Please design a pivot sleeve for the plastic links of a small robot arm. An M3 screw clamps it against the end of a threaded brass insert, and the link swings on it. It must stay clamped hard while the link stays free.

Measured from the insert's face, the sleeve first passes a fixed plastic boss with a 4.2 mm hole, 3.1 mm long. The link needs 0.3 mm of clearance from that boss. It is 4.5 mm thick, with an eye reamed to 4.00 mm. The screw's head or a nut bears on the free end. One of the four places in each arm has a loose 3.1 mm collar after the link and no boss; the lengths add up the same.

The load is up to 80 N across the eye, swinging through 90 degrees, or 120 at the place with the collar, dry and indoors. That makes 80 sleeves a year.

If the screw clamped the link itself, the joint would either bind or come loose. The sleeve must therefore be longer than what lies on it: 3.1 + 0.3 + 4.5 mm, plus 0.2 mm of end play, gives 8.1 mm.

The outside is 3.94 mm, which leaves 0.06 mm in the eye: free to turn, with little play. The bore of 3.1 mm just passes the M3 screw. In the link, 80 N on 3.94 × 4.5 mm is 4.5 MPa.

The wall is only 0.42 mm. After the 0.1 mm outer chamfers, each end face has 3.4 mm², so a screw drawn to 500 N presses with about 145 MPa. The link's middle stands 3.1 + 0.3 + 2.25 = 5.65 mm off the insert, so 80 N also bends the sleeve there with 452 N mm. The screw inside takes about a third of it. The rest, on the end face's section modulus of 2.7 mm³, adds 111 MPa at one edge and takes as much off the other, which leaves 256 and 34 MPa. The face stays shut as long as the screw keeps about 380 N. Plastic would creep under that; hard-drawn brass, which yields near 300 MPa, holds with little to spare, and it runs dry against the printed eye. Turning from brass tube gives the exact length and square ends at this small number.

The model, in build123d:

```python
"""Middle sleeve."""

from build123d import *

UP = (Align.CENTER, Align.CENTER, Align.MIN)
GAP, END_PLAY = 0.3, 0.2  # between printed faces that pass each other; between an eye and the head or nut of its pivot
PIVOT_INSERT_L = 6
BAR_T = 4.5
SLEEVE_D = 3.94
SLEEVE_BORE = 3.1
LUG_IN = 17
LUG_OUT = LUG_IN + PIVOT_INSERT_L
FORE_IN = LUG_OUT + GAP
FORE_OUT = FORE_IN + BAR_T
UPPER_IN = FORE_OUT + GAP
CHEEK_IN = 36
MIDDLE_SLEEVE = CHEEK_IN - UPPER_IN + END_PLAY
length = MIDDLE_SLEEVE

with BuildPart() as tube:
    Cylinder(SLEEVE_D / 2, length, align=UP)
    chamfer(tube.edges().filter_by(GeomType.CIRCLE), 0.1)
    Hole(SLEEVE_BORE / 2)

result = tube.part
```
